Keep 0.17 mm enamelled wire off the sharp end of a motor's armature stack, and set the distance and angle of the commutator beyond it. The stack is 20.2 mm across, with five teeth 2.8 mm wide on a core of 3.3 mm radius, shoes from 8.9 mm radius outward, and pegs of 1.2 mm standing 0.25 mm proud at 6 mm radius; coils 2.9 mm high lie on this piece at each end, round its hub. Polyester film 0.2 mm thick lines each slot from 4.1 mm radius outward, and runs on through this piece to keep the wire off the teeth's flanks. A 3.1 mm knurled shaft passes through, the commutator starts 4.25 mm from the stack with a lug 1.16 mm wide and 0.7 mm long in line with a tooth, and the copper runs near 85 °C at 4,100 rpm. Two go in each motor, 400,000 a year.

The wire is pulled tight round this edge, so the piece must be stiff as well as insulating: PA6-GF30, moulded. The star's own edges on the coils' side are rounded to 0.3 mm along the slots, because sharp ones could cut the enamel. The rim and the sides of the slots' mouths stay square, as no coil is pulled round them.

A star 0.8 mm thick copies the teeth and shoes, and stays 0.2 mm inside the rim so that it can't touch the magnets. Legs 2 mm long reach into the bottoms of the slots with 0.03 mm of play and fix its angle to the stack.

The hub is 4.25 mm long. Star and coils take up 3.7 mm of that, so 0.55 mm is left before the commutator's body, and its hooks reach across that to the coils. A notch in the hub, 1.2 mm wide, takes the commutator's lug and so sets the timing. The bore is 0.025 mm tight on the knurl, with a lead-in on the stack's side. Five shallow recesses take the pegs, so the same piece fits both ends. They are 0.35 mm deep, because at 0.25 mm, the pegs' own height, a peg slightly too tall would hold the star off the stack. That leaves 0.45 mm of plastic over each peg.

The part in CadQuery (millimetres):

```python
"""Insulator."""

from math import cos, hypot, pi, radians, sin, tan
import cadquery as cq

DRAFT = 1
LEAD_IN = 0.3
PIN_GRIP = 0.025
KNURL_D = 3.1
POLES = 5
ROTOR_D = 20.2
TOOTH_W, YOKE_R, SHOE_R, SLOT_MOUTH = 2.8, 3.3, 8.9, 1.8
LINK_D, LINK_H, LINK_R = 1.2, 0.25, 6  # a half-sheared peg in each tooth locks a sheet to the next as the die stacks them
INSULATOR_T, INSULATOR_HUB_D, INSULATOR_L, INSULATOR_INSET = 0.8, 5, 4.25, 0.2
INSULATOR_EDGE, INSULATOR_CORNER = 0.3, 0.05  # rounds the slots' edges on the coils' side, which would cut the enamel, and the corners at the slots' bottoms, so that the rounding runs on
LEG_R, LEG_L, LEG_PLAY = 4.1, 2, 0.03  # an insulator's legs fill the slots' bottoms, and clock it to the stack
COMM_KEY_W, COMM_KEY_L = 1.2, 0.8  # a lug of the commutator in a notch of the insulator's hub sets the timing
SLOPE = tan(radians(DRAFT))


def reach(edge):
    """The distance of an edge's centre from the axis."""
    return hypot(edge.Center().x, edge.Center().y)


def off_teeth(edge):
    """The distance of an upright edge from the nearest tooth's centre line."""
    c = edge.Center()
    return min(abs(c.x * sin(2 * pi * k / POLES) - c.y * cos(2 * pi * k / POLES)) for k in range(POLES))


def flank_y(x, gap=0):
    """Half the width of a slot that lies along +x, at x, less a gap to the teeth."""
    return x * tan(pi / POLES) - (TOOTH_W / 2 + gap) / cos(pi / POLES)


hub, foot = INSULATOR_HUB_D / 2, YOKE_R + 0.05
bore = (KNURL_D - PIN_GRIP) / 2

# The five teeth with their shoes, around a pentagon that closes the slots' bottoms
mouths = (
    cq.Workplane("XY")
    .polarArray(ROTOR_D / 2, 180 / POLES, 360, POLES)
    .rect(ROTOR_D / 4, SLOT_MOUTH)
    .extrude(INSULATOR_T)
)
teeth = (
    cq.Workplane("XY")
    .polarArray((YOKE_R + SHOE_R + 0.2) / 2, 0, 360, POLES)
    .rect(SHOE_R + 0.2 - YOKE_R, TOOTH_W)
    .extrude(INSULATOR_T)
)
core = cq.Workplane("XY").polygon(POLES, 2 * LEG_R / cos(pi / POLES)).extrude(INSULATOR_T)
insulator = (
    cq.Workplane("XY")
    .circle(ROTOR_D / 2 - INSULATOR_INSET)
    .circle(SHOE_R)
    .extrude(INSULATOR_T)
    .cut(mouths)
    .union(core.union(teeth))
)
insulator = (
    insulator.edges("|Z")
    .filter(lambda e: reach(e) < SHOE_R + 0.01 and off_teeth(e) > TOOTH_W / 2 - 0.01)
    .fillet(0.4)
)
insulator = insulator.edges("|Z").filter(lambda e: reach(e) < LEG_R + 1).fillet(INSULATOR_CORNER)
insulator = insulator.edges(">Z").filter(lambda e: reach(e) < SHOE_R + 0.1).fillet(INSULATOR_EDGE)  # not the rim or the mouths

leg = (
    cq.Workplane("XY")
    .polyline([
        (foot, LEG_PLAY - flank_y(foot, 0.1)),
        (LEG_R, -flank_y(LEG_R, LEG_PLAY)),
        (LEG_R, flank_y(LEG_R, LEG_PLAY)),
        (foot, flank_y(foot, 0.1) - LEG_PLAY),
    ])
    .close()
    .extrude(-LEG_L)
)
for k in range(POLES):
    insulator = insulator.union(leg.rotate((0, 0, 0), (0, 0, 1), (k + 0.5) * 360 / POLES))

pegs = (  # room for the last sheet's pegs
    cq.Workplane("XY")
    .polarArray(LINK_R, 0, 360, POLES)
    .circle(LINK_D / 2 + 0.1)
    .extrude(LINK_H + 0.1)
)
notch = (
    cq.Workplane("XY", origin=(0, 0, INSULATOR_L - COMM_KEY_L))
    .box(INSULATOR_HUB_D, COMM_KEY_W, COMM_KEY_L, centered=(False, True, False))
)
insulator = (
    insulator
    .union(cq.Workplane(obj=cq.Solid.makeCone(hub + SLOPE * INSULATOR_L, hub, INSULATOR_L)))
    .cut(cq.Workplane("XY").circle(bore).extrude(INSULATOR_L))
    .cut(cq.Workplane(obj=cq.Solid.makeCone(bore + LEAD_IN, bore - 0.1, LEAD_IN + 0.1)))
    .cut(pegs)
    .cut(notch)
)

result = insulator
```
